The shaft carries a motor's rotor and its output. Heights are from the motor's mounting face.

It runs in two ball bearings of 5 mm bore, at 2.5 to 6.5 and 29 to 33. Rotor and shaft are lowered through them as one and must lift out again, so it has to slide. A DIN 6799 3.2 clip, 0.6 thick, holds it from below, with its upper face at about −0.5; nothing may reach below −6.5. The rotor's plastic hub, bore 5.03, is glued on from 34 to about 45. A collar sits from 49 to 59, with an M3 set screw at 56 that must also fix the shaft's height.

Above the collar goes a pulley or propeller hub, 5 mm bore and 12 long. The top must stay under 80.

Loads: 10 N sideways at 66.7, 0.05 N m, 14 N along the axis, 6,900 rpm. We need 50 a year, for indoor use.

Sliding through 5 mm bearings with little play asks for a ground 4.99 mm diameter. Stainless steel 420 can be hardened, so the bearing seats don't wear each time the rotor comes out. Both ends are turned in a collet and the flats milled before hardening and grinding.

Bending is worst at the upper bearing: 10 × 35.7 / 12.2 = 29 MPa, low for this steel.

The length is 75 mm, from −2.3 to 72.7, which leaves 13.7 mm above the collar for the 12 mm hub. The clip's groove is 3.2 mm in diameter and 0.65 mm wide, with a 1.15 mm tail beyond it.

Two flats are 0.5 mm deep. The one for the set screw is centred 58.3 mm from the lower end and only 3.2 mm long, so an M3 screw fills it and places the shaft endwise. The output flat runs 12 mm from the top. Both ends are chamfered 0.3 mm.

The model, in CadQuery:

```python
"""Shaft, upright, with its lower end at z = 0, which is 2.3 below the motor's mounting face.

BASE_Z, BELL_Z, SHAFT_Z and SET_SCREW_Z are heights above the floor that the motor's screw heads stand on, 3 below that face.
"""

import cadquery as cq

UP = (True, True, False)
BEARING_BORE = 5
SHIM_T = 0.5
HUB_WASHER_T = 1
GROOVE_D = 3.2
GROOVE_W = 0.65
THROAT_H = 33
HUB_H = 19
SHAFT_D = BEARING_BORE - 0.01  # 5 g6: slides through the bearings
SHAFT_L, SHAFT_EDGE, SHAFT_TAIL = 75, 0.3, 1.15
FLAT_DEPTH, SCREW_FLAT_L, OUTPUT_FLAT_L = 0.5, 3.2, 12  # the set screw fills its flat, and so places the shaft endwise
COLLAR_H = 6
SCREW_HEAD_H = 3
BASE_Z = SCREW_HEAD_H
BELL_Z = BASE_Z + THROAT_H + HUB_WASHER_T + HUB_H
SHAFT_Z = BASE_Z - SHIM_T - GROOVE_W - SHAFT_TAIL
SET_SCREW_Z = BELL_Z + COLLAR_H / 2
SCREW_FLAT_AT = SET_SCREW_Z - SHAFT_Z

shaft = cq.Workplane("XY").circle(SHAFT_D / 2).extrude(SHAFT_L).edges("%CIRCLE").chamfer(SHAFT_EDGE)

# Groove for a DIN 6799 3.2 clip
groove = cq.Workplane("XY").workplane(offset=SHAFT_TAIL).circle(SHAFT_D).circle(GROOVE_D / 2).extrude(GROOVE_W)

# Flats for the collar's set screw, and for a 5 mm pulley or propeller adapter
screw_flat = cq.Workplane("XY", origin=(SHAFT_D / 2, 0, SCREW_FLAT_AT)).box(2 * FLAT_DEPTH, SHAFT_D, SCREW_FLAT_L)
output_flat = cq.Workplane("XY", origin=(SHAFT_D / 2, 0, SHAFT_L - OUTPUT_FLAT_L)).box(
    2 * FLAT_DEPTH, SHAFT_D, OUTPUT_FLAT_L, centered=UP
)

result = shaft.cut(groove).cut(screw_flat).cut(output_flat)
```
